- Carries the air equipment of a gripper on top of a robot's elbow, and moves with it: every gram counts, and shocks reach 3 g.
- Datum: the front one of two M6 threads in the elbow's flat top. X forward, Z up, Y toward the robot's middle. The other thread is at X −57.
- The equipment's backs lie at Y 21 and face the robot's middle. Each unit has two M4 threads, 20 mm either side of its centre:
  - service unit, 0.5 kg: X −142, Z 136
  - two valve terminals, 0.27 kg each: X −33, Z 126 and Z 60
  - ejector, 0.19 kg: X −123, Z 28
- Terminals and ejector have an M8 cable socket in the middle of their backs.
- 1,000 a year, indoors, splashes.

All the units share one upright plane and the threads lie in a flat top, so one bend joins the two. The part is an L, laser-cut and folded once: 242 mm wide, 176 mm high, with a 37 mm foot.

Aluminium 5052, annealed, bends well and stands splashes bare. The plate weighs about 0.7 kg; steel of that thickness would be nearly three times as heavy.

At 3 g the 1.2 kg of equipment and the plate's own 0.7 kg pull with 56 N, about 90 mm up. If only the 57 mm between the screws resisted, 5 mm sheet would see 21 MPa, a third of the 65 MPa at which annealed 5052 yields. The thickness also keeps the free end steady, which reaches 166 mm past the rear screw.

The inner bend radius is 5 mm, one thickness, which annealed 5052 takes without cracking. The foot's screw holes lie 12.7 mm clear of the bend, so they stay round. Three 14 mm holes let the cable plugs reach the sockets from behind.

The ejector sets that radius: it is 34 mm high, so its lower edge is at Z 11. The inside of the bend ends at Z 10, 1 mm below that edge, and the ejector lies flat. The harder temper H32 needs a radius of 7.5 mm; the bend would then end at Z 12.5 and hold the edge off by 0.15 mm.

The model, in OpenSCAD:

```openscad
// Valve plate. The axes run as in the brief, but its datum, the front M6 thread, lies at (-5, -73, 72) here.

$fn = 96;
eps = 0.1;

CLEAR_M4 = 4.5;
CLEAR_M6 = 6.6;

DECK_Z = 70;
PLATE_HOLES = [for (x = [-62, -5]) [x, -73, DECK_Z + 2]];
PLATE_BACK = -47;
PLATE_T = 5;
PLATE_TOP = 248;
PLATE_FRONT = -84;
PLATE_SPAN = [-228, 14];
PLATE_BEND = PLATE_T;  // annealed, for a bend radius of one thickness: the bend ends 1 below the ejector
AIR_UNIT_AT = [-147, 208];
MANIFOLDS_AT = [[-38, 198], [-38, 132]];
EJECTOR_AT = [-128, 100];
UNIT_HOLES = [-20, 20];
PORT_R = 7;

// Points of an arc from angle a to angle b.
function arc(centre, r, a, b, steps = $fn / 4) =
    [for (i = [0 : steps]) let (t = a + (b - a) * i / steps) centre + r * [cos(t), sin(t)]];

// A strip of sheet metal, bent along its line.
module folded_plate() {
    bottom = DECK_Z + 2;
    outer = PLATE_BEND + PLATE_T;
    centre = [PLATE_BACK - outer, bottom + outer];

    translate([PLATE_SPAN[0], 0, 0])
        rotate([90, 0, 90])
            linear_extrude(height = PLATE_SPAN[1] - PLATE_SPAN[0])
                polygon(concat(
                    [[PLATE_FRONT, bottom]],
                    arc(centre, outer, -90, 0),
                    [[PLATE_BACK, PLATE_TOP], [PLATE_BACK - PLATE_T, PLATE_TOP]],
                    arc(centre, PLATE_BEND, 0, -90),
                    [[PLATE_FRONT, bottom + PLATE_T]]
                ));
}

// A hole through the upright leg at (x, z).
module back_hole(spot, r) {
    translate([spot[0], PLATE_BACK + eps, spot[1]])
        rotate([90, 0, 0])
            cylinder(r = r, h = PLATE_T + 2 * eps);
}

difference() {
    folded_plate();

    for (spot = concat([AIR_UNIT_AT], MANIFOLDS_AT, [EJECTOR_AT]), dx = UNIT_HOLES)
        back_hole(spot + [dx, 0], CLEAR_M4 / 2);

    for (spot = concat(MANIFOLDS_AT, [EJECTOR_AT]))
        back_hole(spot, PORT_R);

    for (spot = PLATE_HOLES)
        translate(spot - [0, 0, eps])
            cylinder(d = CLEAR_M6, h = PLATE_T + 2 * eps);
}
```
